Mounting plate for a tugger's controls, wired on the bench and lowered in above the drive wheels. 120 a year.

Datum: vehicle centre, at the tops of two cross beams; x across, y along.

- Beams: y 59 to 99 and -59 to -99, with M5 threads at (±80, ±75). M8 bolt heads stand up at (135, 75) and (-135, -75).
- Side plates at x ±202, bulkheads at y ±220. A rib stands 20 mm in from each bulkhead and reaches 76 mm above the datum: at x 50.5 to 58.5 on the one at y -220, at x -50.5 to -58.5 on the other.
- Tyres, beyond x ±163, rise 9 mm through the plane within y ±36.
- Eight motor leads come up through the centre, in an 80 × 36 mm grommet for 3 mm sheet, lengthwise.
- M4 fixings: motor controller (-92, 0), 64 × 106 pattern; contactors (-130, -140) and (-90, -140), 62 apart in y; rail (35, 150), 270 apart in x; breaker (148, -18) and (148, 50).
- Circuit board on M3 posts: (50, -150), 120 × 80 pattern.
- About 2.5 kg of gear, fitted from above; one person lifts it.

Everything is fastened from above and the underside is out of reach once fitted, so the plate carries its own threads. Twelve 5.4 mm holes take M4 clinch nuts, and four of 4.2 mm take the board's posts.

I use 3 mm 5052 sheet. It suits the grommet, spans the 118 mm between the beams, and weighs about 1.1 kg where steel would weigh 3.2. It also spreads the motor controller's heat. A laser cuts the outline, and the nut and post holes are drilled.

The plate is 372 × 396 mm, which leaves 16 mm to the side plates and 22 mm to the bulkheads for lowering it in. At the bulkheads' ribs only 2 mm is left at each end, so the plate has to go down square between them. At each wheel a notch 104 mm long goes in to x 158, 5 mm clear of the tyre. Holes of 24 mm pass over the M8 bolt heads, so the plate lies flat on the beams.

CAD program (FreeCAD, mm):

```python
"""Electrical plate."""

import FreeCAD as App
import Part
from FreeCAD import Vector

BREAKER_AT = (158, 16)
PLATE_T = 3
BEAM_Y = 75
GROMMET = (80, 36)
SPRING_X = 135
PLATE = (372, 396)
PLATE_WAIST = (316, 104)
PLATE_SCREWS = [(x, y) for x in (-80, 80) for y in (-BEAM_Y, BEAM_Y)]
DIN_AT = (35, 150)
DIN_SCREWS = (-135, 135)
DRIVER_AT, DRIVER_SCREWS = (-92, 0), [(x, y) for x in (-32, 32) for y in (-53, 53)]
CONTACTORS, CONTACTOR_SCREWS = [(-130, -140), (-90, -140)], [(0, -31), (0, 31)]
BOARD_AT = (50, -150)
BOARD_HOLES = [(x, y) for x in (-60, 60) for y in (-40, 40)]
BREAKER_POSTS = [(-10, -34), (-10, 34)]
CLINCH = {4: (5.4, 7.9, 2), 6: (8.7, 11, 4)}  # hole, body, height
POST_D = 4.2
CLEAR = {3: 3.4, 4: 4.5, 5: 5.5, 6: 6.6, 8: 9}  # ISO 273, medium


def rounded_box(x0, y0, x1, y1, height, r):
    """A box on the XY plane with its upright edges rounded by r."""
    box = Part.makeBox(x1 - x0, y1 - y0, height, Vector(x0, y0, 0))
    return box.makeFillet(r, [e for e in box.Edges if e.BoundBox.ZLength > height / 2])


def around(centre, offsets):
    return [(centre[0] + x, centre[1] + y) for x, y in offsets]


def holes(points, d, depth):
    """Round holes from the XY plane, along its normal."""
    return [Part.makeCylinder(d / 2, depth, Vector(x, y, 0)) for x, y in points]


def cable_way(depth, size=GROMMET):
    """A slot through the origin, long side along Y."""
    r = size[1] / 2
    y = size[0] / 2 - r
    way = Part.Wire([
        Part.LineSegment(Vector(r, -y, 0), Vector(r, y, 0)).toShape(),
        Part.Arc(Vector(r, y, 0), Vector(0, y + r, 0), Vector(-r, y, 0)).toShape(),
        Part.LineSegment(Vector(-r, y, 0), Vector(-r, -y, 0)).toShape(),
        Part.Arc(Vector(-r, -y, 0), Vector(0, -y - r, 0), Vector(r, -y, 0)).toShape(),
    ])
    return Part.Face(way).extrude(Vector(0, 0, depth))


GEAR_SCREWS = around(DRIVER_AT, DRIVER_SCREWS) + [p for at in CONTACTORS for p in around(at, CONTACTOR_SCREWS)]
RAIL_SCREWS = [(DIN_AT[0] + x, DIN_AT[1]) for x in DIN_SCREWS]
PLATE_NUTS = GEAR_SCREWS + RAIL_SCREWS + around(BREAKER_AT, BREAKER_POSTS)

plate = rounded_box(-PLATE[0] / 2, -PLATE[1] / 2, PLATE[0] / 2, PLATE[1] / 2, PLATE_T, 8)
for side in (-1, 1):  # room for the wheels
    x0, x1 = sorted((side * PLATE_WAIST[0] / 2, side * PLATE[0]))
    plate = plate.cut(rounded_box(x0, -PLATE_WAIST[1] / 2, x1, PLATE_WAIST[1] / 2, PLATE_T, 8))
plate = plate.cut(cable_way(PLATE_T))
plate = plate.cut(holes([(SPRING_X, BEAM_Y), (-SPRING_X, -BEAM_Y)], 24, PLATE_T))
plate = plate.cut(holes(PLATE_SCREWS, CLEAR[5], PLATE_T))
plate = plate.cut(holes(PLATE_NUTS, CLINCH[4][0], PLATE_T))
plate = plate.cut(holes(around(BOARD_AT, BOARD_HOLES), POST_D, PLATE_T))

result = plate
Part.show(result)
```
